Closes the underside of a 3.9 kg round floor robot and carries its battery. Datum: floor under the centre, front −y, mm.
- Chassis floor z 20; bosses for nine 2.9 screws at (±64, −116), (±57, −50.5), (112.5, −88), (−100, 28), (0, 32), (±151.5, 42).
- Battery 137 × 37 at (13, −76.5), resting at z 12.8.
- Roller pivots, 3.9 thick, at (−64, −85) and (89.3, −85), z 15, held from below; when the roller sinks, their arms come to rest at z 13, y −46.
- Bumper tabs slide at z 18.1, radius 161, ±36° and ±82° from front. Pushed in, the bumper reaches radius 163.6 at the front, with its screw bosses; behind it the chassis floor ends at radius 170.2.
- Openings: wheels x ±111–149, y −47–19, and on to y 42 as far as x ±134; roller frame 210 × 62 at y −10; caster well 49 at (0, −132); sensors 23 × 11 along the rim at (±49, −146.5), (±140, −67), 13 round at (−35.5, −127.5).
- Brush axis (−115, −92), hub top z 15.4, driven from above through the cover by a neck 11.6 thick; pads 132 wide at (±66, 96), rising 10.

Clear the floor by 9. Thresholds may carry the whole weight. 200,000 yearly.

A wide, thin tray with many openings, needed in this number, is an injection moulding; ABS is tough enough to scrape over thresholds. The battery's height leaves room for a 2.8 mm wall with the underside 10 mm above the floor.

Beyond a radius of 150 mm the underside rises at 18°, so a sloped threshold lifts the robot instead of stopping it. Ribs 1.9 mm thick reach up to the chassis floor and pass the load to it.

Round the side brush I sink a dish 6.3 mm deep, which clears the hub, and add a ring groove that catches hair. At the rear the cover ends in a step that follows both pads and stays more than 1 mm clear of them, so they can rise freely.

Screw heads, 2.4 mm high, sit in 2.6 mm recesses and can't scratch the floor. Small pads inside close the roller's pivots and carry the bumper's tabs. Bevels round the sensor windows and caster well leave no sharp edges to catch.

The part in build123d (millimetres):

```python
"""Bottom cover."""

import math
from build123d import *

DRAFT = 0.6
CLEAR = 3.3
SIDES = (1, -1)
BELLY, BELLY_WALL = 10, 2.8
BELLY_FLAT_R, BELLY_SLOPE, BELLY_FRONT_R, BELLY_END = 150, 0.33, 163.2, 94
SOLE = 20
DECK_R = 170.2
SHELL_R = 173.5
SHOULDER = 18
BELLY_SCREWS = [(-64, -116), (64, -116), (112.5, -88), (-57, -50.5), (57, -50.5), (-100, 28), (0, 32), (-151.5, 42), (151.5, 42)]
TAB_A = 36
TAB_Z = (18.1, 19.9)
ARM_X = 131.5
WELL_X, WELL_Y = (111, 134, 148.6), (-47.2, 19, 42)
CASTER_Y = -132
CASTER_WELL_R = 24.5
FRAME_X = (-105, 91)
FRAME_Y = (-40.5, 21)
FRAME_STEP_X, FRAME_STEP = (-91, 81), 4.5  # its ends are shorter than its middle
GUARD_END = 105
FLOAT_Y = -85
FLOAT_Z = 15
FLOAT_ARMS = (-64, 89.3)
BAY_Y = (-43, 24)
BRUSH_AT = (-115, -92)
DISH_R = 50
DISH = 6.3
MOP_X = 66
MOP_Y = 96
MOP_D = 131.6
CLIFFS = [(154.5, 18.5), (154.5, -18.5), (155, 64.5), (155, -64.5)]
CLIFF = (23, 11)
CLIFF_SEAT = 17.6
CARPET_AT = (-35.5, -127.5)
CARPET_D = 13


def polar(r, a):
    """The point at r, a degrees from the front toward the left."""
    return r * math.sin(math.radians(a)), -r * math.cos(math.radians(a))


def both(points):
    """Half an outline, and its mirror image in x."""
    return [*points, *[(-x, *rest) for x, *rest in reversed(points) if x]]


def outline(*corners):
    """A face through the corners (x, y), or (x, y, radius)."""
    if sum(a[0] * b[1] - a[1] * b[0] for a, b in zip(corners, corners[1:] + corners[:1])) < 0:
        corners = corners[::-1]
    face = Face(Wire.make_polygon([c[:2] for c in corners]))
    for x, y, *r in corners:
        if r and r[0]:
            face = face.fillet_2d(r[0], [min(face.vertices(), key=lambda v: math.hypot(v.X - x, v.Y - y))])
    return face


def rect(x0, x1, y0, y1, r=0):
    return outline((x0, y0, r), (x1, y0, r), (x1, y1, r), (x0, y1, r))


def pane(wide, high, r=0, x=0, y=0):
    return rect(x - wide / 2, x + wide / 2, y - high / 2, y + high / 2, r)


def disc(d, x=0, y=0):
    return Face(Wire.make_circle(d / 2, Plane((x, y, 0))))


def discs(d, points):
    return [disc(d, *p[:2]) for p in points]


def sector(r0, r1, a0, a1):
    arc = lambda r: Edge.make_three_point_arc(*[polar(r, a) for a in (a0, (a0 + a1) / 2, a1)])
    return Face(Wire([arc(r1), Edge.make_line(polar(r1, a1), polar(r0, a1)), arc(r0), Edge.make_line(polar(r0, a0), polar(r1, a0))]))


def blocks(sketch, z0, z1, draft=None, on=Plane.XY):
    """The sketch, true at z0, drawn to z1 and narrowing by the draft. Walls up to 3 high need none."""
    draft = (DRAFT if abs(z1 - z0) > 3.01 else 0) if draft is None else draft
    solids = []
    for face in [f for s in (sketch if isinstance(sketch, list) else [sketch]) for f in s.faces()]:
        solid = Solid.extrude(face.translate((0, 0, z0)), (0, 0, z1 - z0))
        if draft:
            walls = [f for f in solid.faces() if abs(f.normal_at().Z) < 0.5]
            solid = solid.draft(walls, Plane((0, 0, z0), z_dir=(0, 0, z1 - z0)), draft)
        solids.append(solid.moved(on.location))
    return solids


def block(sketch, z0, z1, draft=None, on=Plane.XY):
    return blocks(sketch, z0, z1, draft, on)[0]


def pad(sketch, z0, z1, draft=None, on=Plane.XY):
    add(blocks(sketch, z0, z1, draft, on))


def pocket(sketch, z0, z1, draft=None, on=Plane.XY):
    add(blocks(sketch, z0, z1, draft, on), mode=Mode.SUBTRACT)


def holes(d, points, z0, z1, on=Plane.XY):
    pocket(discs(d, points), z0, z1, 0, on)


def turned(*profile, at=(0, 0), arc=None):
    """A solid of revolution about z from its profile (radius, z); arc: from and to, in degrees from the front."""
    a0, a1 = arc or (90, 450)
    face = outline(*profile).moved(Plane.XZ.location).rotate(Axis.Z, a0 - 90)
    return Solid.revolve(face, a1 - a0, Axis.Z).translate((*at, 0))


def lofted(*sections, on=Plane.XY):
    """A ruled loft through (sketch, z) sections."""
    return Solid.make_loft([s.outer_wire().translate((0, 0, z)) for s, z in sections], ruled=True).moved(on.location)


CLIFF_PLACES = [Location((*polar(r, a), 0), (0, 0, a + turn)) for (r, a), turn in zip(CLIFFS, (0, 180, 180, 0))]


def belly_at(x, y):
    return BELLY + BELLY_SLOPE * max(0, math.hypot(x, y) - BELLY_FLAT_R)


def belly_seat(x, y):
    """Where a screw's head bears in the bottom cover."""
    return round(belly_at(x, y) + 2.6, 1)


def wheel_opening(s, front, arm_front):
    (x0, x1, x2), (_, y1, y2) = WELL_X, WELL_Y
    nose = [(x0, front, 4), (x2, front, 4)] if front == arm_front else [(x0, front), (ARM_X - 0.5, front), (ARM_X - 0.5, arm_front), (x2, arm_front)]
    return outline(*[(s * x, *rest) for x, *rest in (*nose, (x2, y1, 4), (x1, y1), (x1, y2, 2), (x0, y2, 2))])


def partition(*points, thick=2.6):
    """A wall along the points, in plan."""
    return Face(Wire.make_polygon(points, close=False).offset_2d(thick / 2)) if len(points) > 2 else pane(math.dist(*points), thick).moved(
        Location(((points[0][0] + points[1][0]) / 2, (points[0][1] + points[1][1]) / 2), math.degrees(math.atan2(points[1][1] - points[0][1], points[1][0] - points[0][0]))))


def belly_body(lift=0):
    """The underside as a solid: flat, chamfered toward the rim, dished round the side brush."""
    z = BELLY + lift
    cone = turned((0, z), (BELLY_FLAT_R, z), (SHELL_R + 2, z + BELLY_SLOPE * (SHELL_R + 2 - BELLY_FLAT_R)), (SHELL_R + 2, 30 + lift), (0, 30 + lift))
    return cone - turned((0, z - 3), (DISH_R + 10, z - 3), (DISH_R - 21, z + DISH, 45), (0, z + DISH), at=BRUSH_AT)


def belly_outline(inset=0):
    shoulders = outline(*both([(BELLY_FRONT_R - inset - 3, 8), (SHELL_R, SHOULDER + 12 + inset), (SHELL_R, BELLY_END - inset), (MOP_X, BELLY_END - inset), (MOP_X / 4, 60 - inset)]))
    return disc(2 * (DECK_R - inset)) & shoulders


def frame_outline(x1, inset=0):
    (x0, _), (y0, y1), (right, left), i = FRAME_X, FRAME_Y, FRAME_STEP_X, inset
    step = y1 - FRAME_STEP - i
    return outline((x0 + i, y0 + 7 + i / 2), (x0 + 13 + i / 2, y0 + i), (x1 - i, y0 + i, 2), (x1 - i, step, 2), (left - i, step), (left - i, y1 - i, 1), (right + i, y1 - i, 1), (right + i, step), (x0 + i, step, 2))


mops = [(s * MOP_X, MOP_Y) for s in SIDES]
with BuildPart() as cover:
    pad(belly_outline() + (disc(2 * BELLY_FRONT_R) & rect(-200, 200, -200, 30)), BELLY - 1, 25, 0)
    add(belly_body(), mode=Mode.INTERSECT)
    add(belly_body(BELLY_WALL), mode=Mode.SUBTRACT)
    # the step up to the mops' recess
    for x, y in mops:
        wall = turned((MOP_D / 2 + 1, SOLE), (MOP_D / 2 + 3.2, BELLY), (MOP_D / 2 + 5.2, BELLY + 1), (MOP_D / 2 + 3, SOLE), at=(x, y))
        add(wall & belly_body(0.5) & block(belly_outline(0.3) & rect(min(0, 3 * x), max(0, 3 * x), 0, 200), 0, 30, 0))
    add([turned((0, BELLY - 1), (MOP_D / 2 + 3.6, BELLY - 1), (MOP_D / 2 + 1.2, SOLE + 1), (0, SOLE + 1), at=p) for p in mops], mode=Mode.SUBTRACT)
    # seats of screws and sensors, and pads that carry bumper and roller arms
    seats = [block(disc(10.2, x, y), BELLY + 0.5, belly_seat(x, y) + 1.6) for x, y in BELLY_SCREWS]
    seats += [block(pane(CLIFF[0] + 3, CLIFF[1] + 3.6, 1), BELLY + 0.5, CLIFF_SEAT).moved(place) for place in CLIFF_PLACES]
    seats += [block(disc(CARPET_D + 4, *CARPET_AT), BELLY + 0.5, CLIFF_SEAT), block(disc(2 * CASTER_WELL_R + 4, 0, CASTER_Y), BELLY + 0.5, 15.7)]
    seats += blocks([sector(160, 162.6, s * a - 3, s * a + 3) for s in SIDES for a in (TAB_A, 82)], BELLY + 0.5, TAB_Z[0] - 0.1)
    add([seat & belly_body(0.9) for seat in seats])
    pad([pane(9, 9, 0, x, FLOAT_Y) for x in FLOAT_ARMS], BELLY + 1.5, FLOAT_Z - 2.05)
    pocket(pane(9, 10, 0, FLOAT_ARMS[0], FLOAT_Y), FLOAT_Z, FLOAT_Z - 2.05)
    pad([pane(5, 2, 0, x, BAY_Y[0] - 3) for x in FLOAT_ARMS], BELLY + 1.5, FLOAT_Z - 2)  # the roller housing's lower stops
    ribs = [((-56, -103), (50, -103)), ((86, -103), (104, -103)), ((29, -124), (80, -124)), ((-56, -110), (-20, -110)), ((42, -103), (42, -136)), ((78, -115), (78, -124)), ((99, -47), (99, -103)),
            ((99, -62), (128, -62)), ((99, -76), (124, -76)), ((-48, -49), (48, -49)), ((-25, 39.5), (25, 39.5)), ((0, 39.5), (0, 58))]
    pad([partition(*rib, thick=1.9) for rib in ribs], BELLY + 1.5, SOLE)
    # openings
    pocket([pane(CLIFF[0], CLIFF[1] + 1.8, 1).moved(place) for place in CLIFF_PLACES], SOLE + 0.5, CLIFF_SEAT)
    pocket([wheel_opening(s, WELL_Y[0], WELL_Y[0]) for s in SIDES] + [frame_outline(GUARD_END, BAY_Y[0] - FRAME_Y[0]), disc(17, *BRUSH_AT)], BELLY - 1, SOLE, 0)
    pocket([disc(2 * CASTER_WELL_R + 0.2, 0, CASTER_Y), disc(CARPET_D + 0.3, *CARPET_AT)] + [pane(*CLIFF, 1).moved(place) for place in CLIFF_PLACES], BELLY - 1, 18)
    # bevels round the sensors' windows and the caster's well
    add([lofted((pane(CLIFF[0] + 3, CLIFF[1] + 2, 1.5), BELLY - 0.1), (pane(CLIFF[0] - 0.2, CLIFF[1] - 0.2, 1), BELLY + 4)).moved(place) for place in CLIFF_PLACES], mode=Mode.SUBTRACT)
    add([turned((0, BELLY - 0.1), (r + 1.3, BELLY - 0.1), (r - 0.2, BELLY + 1.4), (0, BELLY + 1.4), at=p) for r, p in ((CARPET_D / 2, CARPET_AT), (CASTER_WELL_R, (0, CASTER_Y)))], mode=Mode.SUBTRACT)
    add([block(disc(7, x, y), BELLY - 1, belly_seat(x, y)) for x, y in BELLY_SCREWS], mode=Mode.SUBTRACT)
    holes(CLEAR, BELLY_SCREWS, BELLY, SOLE)
    pocket(rect(-51.5, 51.5, -79.5, -47.5, 3) - discs(12, BELLY_SCREWS), BELLY, BELLY + 0.3)  # field for the rating label
    pocket(disc(32, *BRUSH_AT) - disc(29.6, *BRUSH_AT), BELLY + DISH - 2, BELLY + DISH + 0.6)  # hair trap round the brush's hub

result = cover.part
```
